Two thin sensor cables, 4 mm thick, run along the underside of a gantry's beam and need support and protection.

- Two of these parts in line must cover at least 3.2 m.
- Each hangs from two steel hangers, 1,000 mm apart. The hanger's foot is 70 x 30 mm, with the 70 along the run, and lies 63 mm below the beam. It has an M5 thread in its middle, entered from below.
- The beam is 200 mm wide. Nothing may stick out beyond it.
- Cables are laid in from the side after the part is up, so at least 30 mm must stay open under the beam.
- No sharp corner under the cables.
- Dry hall, no painting wanted.
- 24 a year.

An open channel lets the cables be laid in from the side, which a closed duct wouldn't. It is laser-cut from galvanised sheet, 2 mm thick, and folded to a U. The zinc replaces paint.

Each piece is 1,660 mm long, so two in line cover 3.32 m. With hangers 1,000 mm apart, 330 mm overhangs at each end. The folded sides stiffen the floor over the span; the load is little more than the channel's own 4.5 kg.

It is 130 mm wide outside, inside the beam's 200 mm. The 30 mm hanger feet stand on the floor and leave room for cables beside them. The sides are 25 mm high. As the underside hangs 65 mm below the beam, 40 mm stays open above them.

The inner bends have a 2 mm radius. Two 5.5 mm holes take the M5 screws from below.

The laser leaves the cut edges square, and the cables cross them at the outer ends of the run and where they come in over a side. The rounded bends don't help there. So all edges are deburred, and edge trim for 2 mm sheet is pushed onto the floor's outer end of each piece and onto the side's upper edge wherever a cable crosses it. The trim goes on before the cables are laid in. It stands less than 5 mm above the side, so at least 35 mm stays open there. Where the two pieces meet there is no room for trim, but the cables lie flat across the deburred edges.

The part in FreeCAD (millimetres):

```python
"""Duct."""

import FreeCAD as App
import Part
from FreeCAD import Vector

CLEAR = {4: 4.5, 5: 5.5, 6: 6.6, 8: 9, 10: 11, 12: 13.5, 16: 17.5, 20: 22}
TRAY_T = 2
TRAY_R = 2
DUCT = (1660, 130, 25)
DUCT_HANGERS = [(-500, 0), (500, 0)]


def holes(shape, diameter, points):
    box = shape.BoundBox
    drills = [
        Part.makeCylinder(diameter / 2, box.ZLength + 2, Vector(x, y, box.ZMin - 1))
        for x, y in points
    ]
    return shape.cut(drills)


def rounded_block(length, w, z0, z1, radius):
    """Block along X with its two long bottom edges rounded."""
    block = Part.makeBox(length, w, z1 - z0, Vector(-length / 2, -w / 2, z0))
    edges = [
        e for e in block.Edges
        if e.BoundBox.ZMax < z0 + 0.01 and abs(e.CenterOfMass.x) < 0.01
        and abs(e.CenterOfMass.y) > w / 2 - 0.01
    ]
    return block.makeFillet(radius, edges)


def channel(size):
    """Sheet folded to a U along X, its underside on z = 0."""
    length, w, h = size
    outer = rounded_block(length, w, 0, h, TRAY_R + TRAY_T)
    inner = rounded_block(length, w - 2 * TRAY_T, TRAY_T, h, TRAY_R)
    return outer.cut(inner)


piece = channel(DUCT)  # all edges deburred; edge trim where cables cross the outer end or a side
piece = holes(piece, CLEAR[5], DUCT_HANGERS)

result = piece
Part.show(result)
```
